- A walkable floor plate for the channel between a robot track's side beams. Five lie in a row, at a pitch of 874, and must be interchangeable.
- Datum: plate centre, on the plane of the supports.
- Supports: bars along the plate at x = -280, 0 and 280; cross members under both ends. M6 threads in these at x = -168, 8 and 184, y = ±407.
- Beams' faces at x = ±298.
- A cable chain rolls out on the plate, and a sheet duct is screwed down with it by the same screws at x = -168 and 8. Both must lie level, and screw heads without the duct must not tilt.
- Load: 1,000 N from one foot, anywhere.
- Oil drips on it, so it needs grip.
- Yearly need: 1,000.

Grip on an oily floor calls for a raised pattern, but a pattern leaves screws and duct standing unevenly. So the pattern and the screw seats are made to the same height. Lugs of 22 x 4, at a pitch of 37 and turned alternately, rise 1 mm; so do six round dimples, 14 mm across the top, which carry the screws. Lugs that would crowd a dimple are left out.

Rolled chequer plate couldn't place its pattern round the screws. A turret press can: it pierces, dimples and embosses a sheared blank with a few small tools, which suits 1,000 a year without a large die.

The sheet is 3 mm S235. Midway between two bars, a strip 280 wide taken as simply supported sees 1,000 x 280/4 / (280 x 3²/6) = 167 MPa.

At 590 x 872 the plate has 3 mm of play at each beam and 2 mm to the next plate. The corners are rounded to 12.

The part in build123d (millimetres):

```python
"""Tread plate. The screws sit on dimples as high as the pattern, so that duct and chain lie level."""

import math
from collections import defaultdict, namedtuple
from build123d import *

TREAD_PITCH = 874
TREAD_L = 872
TREAD_W = 590
TREAD_T = 3
TREAD_R = 12
LUG_L, LUG_W, LUG_H, LUG_PITCH, LUG_COUNT = 22, 4, 1, 37, (15, 23)  # chequer pattern embossed, not rolled
DIMPLE_D, TREAD_SCREW_EDGE = 14, 30
CHAIN_X, DUCT_SCREWS = -80, 176
TREAD_SCREW_X = [CHAIN_X + (k - 0.5) * DUCT_SCREWS for k in range(3)]
COARSE = {4: 0.7, 5: 0.8, 6: 1, 8: 1.25, 10: 1.5, 12: 1.75, 16: 2}
CLEAR = {4: 4.5, 5: 5.5, 6: 6.6, 8: 9, 10: 11, 12: 13.5, 16: 18}
UP = (0, 0, 1)
RIGHT = (1, 0, 0)
FAR = (0, 1, 0)
ON_BASE = (Align.CENTER, Align.CENTER, Align.MIN)
Bore = namedtuple("Bore", "at along d depth kind pitch", defaults=("clear", None))


def row(count, pitch, middle=0):
    return [middle + (k - (count - 1) / 2) * pitch for k in range(count)]


def facing(at, way):
    """A place whose z axis points that way."""
    return Location(Plane(at, x_dir=FAR if way[0] else RIGHT, z_dir=way))


def drill(bores):
    """Cuts the bores from the part that is being built."""
    alike = defaultdict(list)
    for bore in bores:
        alike[bore.d, bore.depth, bore.kind].append(facing(bore.at, bore.along))
    for (d, depth, kind), places in alike.items():
        with Locations(*places):
            Cylinder(d / 2, depth, align=ON_BASE, mode=Mode.SUBTRACT)
            if kind == "blind":
                Cylinder((d - COARSE[d]) / 2, depth + 3 * COARSE[d], align=ON_BASE, mode=Mode.SUBTRACT)


DIMPLES = [(x, y) for x in TREAD_SCREW_X for y in row(2, TREAD_PITCH - 2 * TREAD_SCREW_EDGE)]
LUGS = [(x, y, 45 if (i + j) % 2 else 135) for i, x in enumerate(row(LUG_COUNT[0], LUG_PITCH)) for j, y in enumerate(row(LUG_COUNT[1], LUG_PITCH))
        if min(math.dist((x, y), dimple) for dimple in DIMPLES) > LUG_L + LUG_W]

with BuildPart() as lug:
    with BuildSketch():
        Rectangle(LUG_L + 2 * LUG_H, LUG_W + 2 * LUG_H)
    extrude(amount=LUG_H, taper=45)
with BuildPart() as plate:
    with BuildSketch():
        RectangleRounded(TREAD_W, TREAD_L, TREAD_R)
    extrude(amount=TREAD_T)
    for z, mode in ((TREAD_T, Mode.ADD), (0, Mode.SUBTRACT)):
        with Locations(*((x, y, z) for x, y in DIMPLES)):
            Cone(DIMPLE_D / 2 + LUG_H, DIMPLE_D / 2, LUG_H, align=ON_BASE, mode=mode)
    drill(Bore((x, y, 0), UP, CLEAR[6], TREAD_T + LUG_H) for x, y in DIMPLES)
    for z, mode in ((TREAD_T, Mode.ADD), (0, Mode.SUBTRACT)):
        with Locations(*(Location((x, y, z), angle) for x, y, angle in LUGS)):
            add(lug.part, mode=mode, clean=False)

result = plate.part
```
